An emergency stop button has to sit on the edge of a robot's mast, well out from the tube that carries it. Take the tube's flat side as datum, on the button's axis; x outward, z up.

The tube has M4 threads at z = ±27. Thin painted covers surround it. Their edge is about 55 mm out and about 30 mm deep from front to back there. They leave a notch 43 mm high, from x = 44.5 outward, which your part should fill neatly without touching them.

The button has a 16 mm threaded barrel, a 20 mm collar in front and a nut 19 across flats and 2.5 thick. Its body reaches 20 mm behind the mounting face, and its head ends 27 mm in front. The lead leaves at the back, toward the tube.

People will hit it: 200 N straight in, or 100 N sideways at the head. Visible part, indoors, 200 a year.

The button's load must reach the tube, as the covers are too thin to carry it. So the part is a block in the notch on two legs, with open space between them for the button's body and lead.

Printed in PA12 powder, block, pocket and legs come as one piece without a tool, which suits 200 a year. It is painted like the covers.

The block is 31 x 40 mm and leaves 1.5 mm above and below in the notch. Its face is at x = 56, about 1 mm proud of the covers. A 27 mm pocket from behind leaves a 3 mm wall for the barrel's thread and gives a socket spanner room round the nut.

Each leg is 14 x 5 mm and turns outward at the tube to a foot 10 mm thick with one M4 hole. Straight in, 200 N gives 1.4 MPa. Sideways, 100 N at the head acts 78 mm from the feet: 3.9 N m on 163 mm³ a leg, 24 MPa. It twists the feet harder beside their screws. If they were 5 mm thick like the legs, 3.9 N m on 92 mm³ would be 42 MPa in shear, and printed PA12 bears about 28: they would break. At 10 mm, with M4 x 16 screws, they have 318 mm³ and see 12 MPa. They are still to be tested.

CAD program (build123d, mm):

```python
"""Stop holder: a block that fills the covers' notch, on two legs. The origin is on the tube's side, on the button's axis; outward is -x here, and z is up."""

from build123d import *

CLEAR = {3: 3.4, 4: 4.5, 5: 5.5, 6: 6.6}  # clearance holes, ISO 273
PANEL_PLAY = 0.3
SPINE = (80, 30)
STOP_X = -96
STOP_D = 16
STOP_BLOCK, STOP_WALL, STOP_POCKET, STOP_LEG, STOP_PITCH = (10.5, 31, 40), 3, 27, (14, 5), 54  # its holder
STOP_FOOT = 10  # thickness of the feet, which a knock on the button's side twists; for M4 x 16 screws

(deep, width, height), (leg_w, leg_t), reach = STOP_BLOCK, STOP_LEG, -STOP_X - SPINE[0] / 2
with BuildPart() as holder:
    with Locations((-reach, 0)):
        Box(deep, width, height, align=(Align.MIN, Align.CENTER, Align.CENTER))
    fillet(holder.edges().filter_by(Axis.Z).group_by(Axis.X)[0], 4)
    with BuildSketch(Plane.XZ):
        inner, outer, toe = height / 2 - 1 - leg_t, height / 2 - 1, STOP_PITCH / 2 + 6
        Polygon((deep - reach, inner), (0, inner), (0, toe), (-STOP_FOOT, toe), (-STOP_FOOT, outer), (deep - reach, outer), align=None)
        mirror(about=Plane.XZ)
    extrude(amount=leg_w / 2, both=True)
    with Locations(Plane.YZ.offset(deep - reach)):
        Hole(STOP_POCKET / 2, deep - STOP_WALL)
        Hole((STOP_D + PANEL_PLAY) / 2, deep)
    with Locations(Plane.YZ):
        with GridLocations(0, STOP_PITCH, 1, 2):
            Hole(CLEAR[4] / 2, STOP_FOOT)

result = holder.part
```
